A rack drive hangs on the end face of a carriage's upright and must slide up and down there by about 3 mm, so that its pinion can be set to the rack and locked. From the pinion's axis height and the centre line of a vertical groove in that face, 8.06 mm wide and 3.5 deep: M8 threads lie 25 mm outboard (1.8 below and 15.2 above) and 11 mm outboard (42.2 above), and an 8 mm dowel 25 mm outboard, 33.2 above. The face and its groove end 13.8 mm below the axis. The drive's 12 mm plate meets the flange at right angles, centred 22 mm inboard, with a tenon 14 mm high. A fixed cover's edge passes 20 mm inboard, 34 mm above the axis. The helical pinion brings 1,250 N along the track, 480 N upward and 440 N across the track, either way. Two a track, 80 a year.

The drive may move only vertically, so a tongue 8 mm wide and 3 mm high runs down the flange's full 75 mm. Its upper 67 mm slide in the upright's groove, and the rest hangs below the upright. The dowel and three screws pass through vertical slots with 3 mm of travel. An M6 screw from the top edge bears on the dowel and carries the drive while the mesh is set. After that, friction holds: three M8 at about 17 kN x 0.12 = 6 kN against 650 N, which is 480 N upward and 440 N across taken together.

The outline is an L. Inboard it stops 29 mm above the axis and slips under the cover's edge; outboard it rises beside the cover to reach the dowel and the upper screw.

It is S235, laser-cut and 12 mm thick behind the tongue. An opening takes the plate's tenon with 0.1 mm of play a side, which places the plate for welding. Facing and slotting follow the weld, so its distortion is cut away and the pinion stands square to the rack. Then it is blackened.

The model, in FreeCAD:

```python
"""Drive flange.

The groove's centre line is at x = -64, with outboard toward -x, and the pinion's axis at z = 13.8.
y = 0 is the middle of the 12 mm thickness, and the tongue points to -y.
"""

import math
import FreeCAD as App
import Part
from FreeCAD import Vector

DOWN = Vector(0, 0, -1)
TUBE = 100
BEAM_Z = 270
RAIL_X = 125
DECK = BEAM_Z + TUBE / 2
PAD_T = 11
BED_T = 2
PAD_Z = DECK + BED_T
RAIL_Z = PAD_Z + PAD_T
BLOCK_H = 45
CHEEK_Z = RAIL_Z + BLOCK_H
MODULE = 2
PINION_TEETH = 30
FEED_PER_TURN = 200
TOOTH_PITCH = FEED_PER_TURN / PINION_TEETH
PINION_R = PINION_TEETH * TOOTH_PITCH / math.tau
RACK = 24
RACK_Z = 338
RACK_SEAT_X = -177
RACK_X = RACK_SEAT_X - RACK / 2
PITCH_Z = RACK_Z + RACK - MODULE
PINION_Z = PITCH_Z + PINION_R
PLATE_X = -173
PLATE_T = 12
FLANGE_T = 12
TONGUE_W = 8
TONGUE_H = 3
TENON_H = 14
TENON_PLAY = 0.2
FLANGE_TOP = 445
FLANGE_OUTLINE = [(-224, 370), (-145, 370), (-145, 421), (-177, 421), (-177, FLANGE_TOP), (-224, FLANGE_TOP)]
FLANGE_SCREWS, FLANGE_DOWEL, MESH_TRAVEL = [(-214, 390), (-214, 407), (-200, 434)], (-214, 425), 3
PUSH_SCREW_D = 6
PUSH_SCREW_L = FLANGE_TOP - FLANGE_DOWEL[1] - 4  # the drive hangs on the dowel by this screw


def place(x, z, y=-FLANGE_T / 2):
    return Vector(x + RAIL_X, y, z - CHEEK_Z)


def slot(point, travel, width):
    """An upright slot through the flange, centred on the point."""
    x, z = point
    r, h = width / 2, travel / 2
    wire = Part.Wire([
        Part.LineSegment(place(x + r, z - h), place(x + r, z + h)).toShape(),
        Part.Arc(place(x + r, z + h), place(x, z + h + r), place(x - r, z + h)).toShape(),
        Part.LineSegment(place(x - r, z + h), place(x - r, z - h)).toShape(),
        Part.Arc(place(x - r, z - h), place(x, z - h - r), place(x + r, z - h)).toShape(),
    ])
    return Part.Face(wire).extrude(Vector(0, FLANGE_T, 0))


SCREW_SLOT, DOWEL_SLOT = 9, 8.2
side = 1

outline = [place(x, z) for x, z in FLANGE_OUTLINE]
flange = Part.Face(Part.makePolygon(outline + outline[:1])).extrude(Vector(0, FLANGE_T, 0))

cuts = [slot(point, MESH_TRAVEL, SCREW_SLOT) for point in FLANGE_SCREWS]
cuts.append(slot(FLANGE_DOWEL, MESH_TRAVEL, DOWEL_SLOT))
tenon_w, tenon_h = PLATE_T + TENON_PLAY, TENON_H + TENON_PLAY
cuts.append(Part.makeBox(tenon_w, FLANGE_T, tenon_h,
                         place(PLATE_X + PLATE_T / 2 - tenon_w / 2, PINION_Z - tenon_h / 2)))
cuts.append(Part.makeCylinder(PUSH_SCREW_D / 2, PUSH_SCREW_L, place(FLANGE_DOWEL[0], FLANGE_TOP, 0), DOWN))

tongue_y = -side * (FLANGE_T + TONGUE_H) / 2 - TONGUE_H / 2
tongue = Part.makeBox(TONGUE_W, TONGUE_H, FLANGE_TOP - FLANGE_OUTLINE[0][1],
                      place(RACK_X - TONGUE_W / 2, FLANGE_OUTLINE[0][1], tongue_y))

flange = flange.fuse(tongue).removeSplitter()
for tool in cuts:
    flange = flange.cut(tool)

result = flange
Part.show(result)
```
